A fitter locks and opens the jaw of a sheet metal brake with this handle. Two of them stand on one turning bar. Sizes are in mm.

- It sits on two upright spigots, 19.7 in diameter and 55 long, 615 apart. Their shoulders are 17.5 above the bar's pivot axis. A 6 quick pin passes through each spigot, 17 above the shoulder.
- Locking takes 99 N m at the pivot for each handle, with one fitter at each. The hand force must stay under 300 N, and the fitter may pull at one corner.
- When the jaw is open the handle lies about level. Its own weight must then hold the jaw up, against about 4.5 N m per handle (estimate).
- Both hands need room on a straight grip, covered with a rubber hose.
- It comes off without tools for transport, and lives outdoors.
- Needed: 800 a year.

Force and weight set this handle. Its grip is 464 above the shoulders, so 482 from the pivot, and locking takes 99 / 0.482 = 205 N.

The open jaw is held by weight alone, so the tube is heavier than strength asks. At 25 × 2.5 the loop weighs 2.0 kg, centred 334 from the pivot: 2.0 × 9.81 × 0.334 = 6.6 N m against 4.5. A wall of 1.5 would give only 4.2.

Pulled at one corner, a leg bears 205 × 464 / 906 = 105 MPa, which S355 takes easily.

The loop is one tube with two bends of R90 and no welds. Between the bends 435 stays straight, enough for two hands. The legs are 615 apart like the spigots, and the 20 bore slides over them with 0.3 of play. A 6.1 hole through each leg takes the quick pin, so the loop lifts off without tools. It is zinc plated against rain.

CAD program (build123d, mm):

```python
"""Upper handle."""

from build123d import *

loop_w, loop_h, loop_r = 615, 464, 90
loop_d, loop_wall = 25, 2.5  # a wall this heavy holds the open jaw up about 1.5 times over
quick_pin_hole = 6.1
quick_pin_at = 17
UP = (0, 0, 1)
RIGHT = (1, 0, 0)


def at(x, y, z, out=UP):
    """A place whose z axis points out of the work."""
    return Location(Plane((x, y, z), z_dir=out))


with BuildPart() as handle:
    with BuildLine(Plane.XZ):
        FilletPolyline((-loop_w / 2, 0), (-loop_w / 2, loop_h), (loop_w / 2, loop_h), (loop_w / 2, 0), radius=loop_r)
    with BuildSketch():
        with Locations((-loop_w / 2, 0)):
            Circle(loop_d / 2)
            Circle(loop_d / 2 - loop_wall, mode=Mode.SUBTRACT)
    sweep()
    with Locations(at(0, 0, quick_pin_at, RIGHT)):
        Hole(quick_pin_hole / 2)

result = handle.part
```
